- Back wall of an earthed control case, 430 wide and 235 high, with all its connections.
- Positions: x from the middle, z from the bottom edge, seen from the front.
- Frame behind it: M4 threads at z 6 and 229, x ±198.5 and ±66.
- Fan: 120 square, M4 screws on a 105 square round (−20, 128), air passage 115.6 wide. The rotor begins 3.8 behind the panel's inner face. Fingers must be kept out, to ISO 13857.
- Mains inlet at (165, 60): cut-out 27.5 × 32, snaps made for a 2 mm panel.
- Four round sockets, M16 thread: (115, 60), (−100, 60), (−165, 60), (−120, 105).
- M4 earth studs: inside at (−135, 55), (115, 115), (−165, 115); outside at (75, 40). Each lug lies on a toothed washer, 8 across, on bare metal.
- Plugs are pushed in and pulled by hand.
- 60 a year.

The inlet's snaps decide the thickness: 2 mm. A flat laser-cut sheet of 5052-H32 does the rest, with no bends, powder coated. Its corners are rounded to 4 mm. Eight 4.5 mm holes fix it to the frame, four of them in mid-span, where the plugs would otherwise flex it.

I cut the fan's guard into the panel itself, which saves a separate grille outside. There are 16 columns of slots, 4 mm wide at 7 mm pitch, so 3 mm bars remain. ISO 13857 allows slots up to 4 mm from 2 mm away, and the rotor is 5.8 mm behind the outer face.

Each column is split by a 4 mm bridge at mid-height, which halves the free length of the bars. The slots follow the round air passage, so hardly any of their area is lost behind the fan's frame.

The sockets sit in 16.2 mm holes. The earth studs are clinched, so they need no screw head on the far side. Powder insulates, so each stud's thread and a 10 mm circle round it, on the thread's side, are masked before coating: the toothed washer must bite on bare metal.

The part in build123d (millimetres):

```python
"""Rear panel. Origin under the middle of its outer face."""

import math
from build123d import *

BOTH = (-1, 1)
CLEARANCE = {3: 3.4, 4: 4.5, 5: 5.5, 6: 6.6, 8: 9}
CASE_W = 430
CASE_H = 235
SHEET_T = 2
SHEET_BEND = 2
SIDE_FLANGE_T = 8
CASE_SCREW_INSET = 16.5
END_SCREWS = [(s * (CASE_W / 2 - CASE_SCREW_INSET), CASE_H / 2 + t * (CASE_H / 2 - SHEET_T - SIDE_FLANGE_T / 2)) for s in BOTH for t in BOTH]
CASE_RAIL_T = SIDE_FLANGE_T
CASE_RAIL_Z = (SHEET_T + CASE_RAIL_T / 2, CASE_H - SHEET_T - CASE_RAIL_T / 2)
PANEL_SCREW_X = 66
PANEL_SCREWS = [(s * PANEL_SCREW_X, z) for z in CASE_RAIL_Z for s in BOTH]
FAN_AT = (-20, 128)
FAN_PITCH = 105
FAN_BORE = 115.6
FAN_HOLES = [(s * FAN_PITCH / 2, t * FAN_PITCH / 2) for s in BOTH for t in BOTH]
FAN_SCREWS = [(FAN_AT[0] + x, FAN_AT[1] + z) for x, z in FAN_HOLES]
FAN_VENTS, FAN_VENT_PITCH, FAN_VENT_W, FAN_VENT_BRIDGE = 16, 7, 4, 4  # ISO 13857: slots up to 4 wide, 2 or more from the blades
INLET_AT = (165, 60)
INLET_CUT = (27.5, 32)
SOCKETS = {"Motor": (115, 60, 6), "Button": (-100, 60, 3), "Probe": (-165, 60, 5), "Sensor": (-120, 105, 4)}  # x, z, pins
GX_HOLE = 16.2
STUD_M = 4
FIXTURE_BOND_AT = (75, 40)
REAR_BONDS_AT = [(-135, 55), (115, 115), (-165, 115)]  # for the panel itself, the motor cable and the probe cable

with BuildPart() as panel:
    with BuildSketch(Plane.XZ):
        with Locations((0, CASE_H / 2)):
            RectangleRounded(CASE_W, CASE_H, SHEET_BEND + SHEET_T)
        with Locations(*END_SCREWS, *PANEL_SCREWS, *FAN_SCREWS):
            Circle(CLEARANCE[4] / 2, mode=Mode.SUBTRACT)
        with Locations(*REAR_BONDS_AT, FIXTURE_BOND_AT):
            Circle(STUD_M / 2, mode=Mode.SUBTRACT)
        with Locations(*[(x, z) for x, z, _ in SOCKETS.values()]):
            Circle(GX_HOLE / 2, mode=Mode.SUBTRACT)
        with Locations(INLET_AT):
            RectangleRounded(*INLET_CUT, 2, mode=Mode.SUBTRACT)
        for k in range(FAN_VENTS):  # finger guard of the fan
            x = (k - (FAN_VENTS - 1) / 2) * FAN_VENT_PITCH
            length = round(math.sqrt((FAN_BORE / 2) ** 2 - x**2) - FAN_VENT_BRIDGE / 2)
            with Locations(*[(FAN_AT[0] + x, FAN_AT[1] + s * (length + FAN_VENT_BRIDGE) / 2) for s in BOTH]):
                SlotOverall(length, FAN_VENT_W, rotation=90, mode=Mode.SUBTRACT)
    extrude(amount=SHEET_T)

result = panel.part
```
